- Joins a stool's seat to its column and lets it turn all round without lifting off.
- Datum: the top of a bronze thrust washer, 50 mm outside, 26 inside and 1.9 thick, that lies on the column.
- Below: a bronze bush in the column, 25 mm bore, from 1.9 to 51.9 mm down. The bore can close by up to 0.08 mm when the bush is pressed in. Under it the column is 28.6 mm inside.
- A snap ring, 27 mm outside and 1.2 thick, keeps the seat on.
- Above: a steel seat plate, 6.35 mm thick with a 33 mm hole, to be welded on. A flat board lies on it, so nothing may stand proud. The plate sits no more than 30 mm up.
- Load: 1,100 N down and 127 N m of tilt.
- Indoors; 3,000 a year.

Weld at one end and a running fit at the other decide both material and length. S235 welds well, and a 37 mm body 20 mm long keeps the heat away from the bearing. All of it is turned from bar.

The body's lower face stands on the washer. The spigot below is 24.88 mm across. That is 0.12 mm under the bush's nominal bore, so it still turns when the bore has closed by 0.08 mm. Tilt bends it by 127,000/1,512 ≈ 84 MPa at the shoulder.

The spigot is 57 mm long. A groove of 24 mm root holds the snap ring 0.4 mm below the bush, so the seat turns freely but can't lift off.

On top, a 32.6 mm neck centres the seat plate, which rests on the body's shoulder. The neck is 5 mm high and stops 1.35 mm below the plate's upper face, clear of the board.

The part in CadQuery (millimetres):

```python
"""Boss. Welded into the seat plate. Its shoulder stands on the thrust washer, and its spigot turns in the bush inside the column."""

import cadquery as cq

spigot_d = 25
sleeve_len = 50
spigot_play, spigot_end, end_play = 0.12, 3.5, 0.4  # the play leaves room for the bush to close as it is pressed into the plated column
keeper_d, keeper_t, keeper_root, keeper_w = 27, 1.2, 24, 1.3  # snap ring SW 25, without lugs
washer_t = 1.9
boss_d, boss_len, boss_neck, neck_len, neck_play = 37, 20, 33, 5, 0.4
keeper_z = -(washer_t + sleeve_len + end_play + keeper_t)  # from the boss's shoulder
spigot_len = spigot_end - keeper_z


def make_washer(outer, inner, thickness):
    return cq.Workplane("XY").circle(outer / 2).circle(inner / 2).extrude(thickness)


boss = (
    cq.Workplane("XY")
    .circle(boss_d / 2)
    .extrude(boss_len)
    .union(cq.Workplane("XY").circle((boss_neck - neck_play) / 2).extrude(boss_len + neck_len))
    .union(cq.Workplane("XY").circle((spigot_d - spigot_play) / 2).extrude(-spigot_len))
    .faces("<Z or >Z")
    .edges()
    .chamfer(1)
    .cut(make_washer(keeper_d, keeper_root, keeper_w).translate((0, 0, keeper_z)))
)

result = boss
```
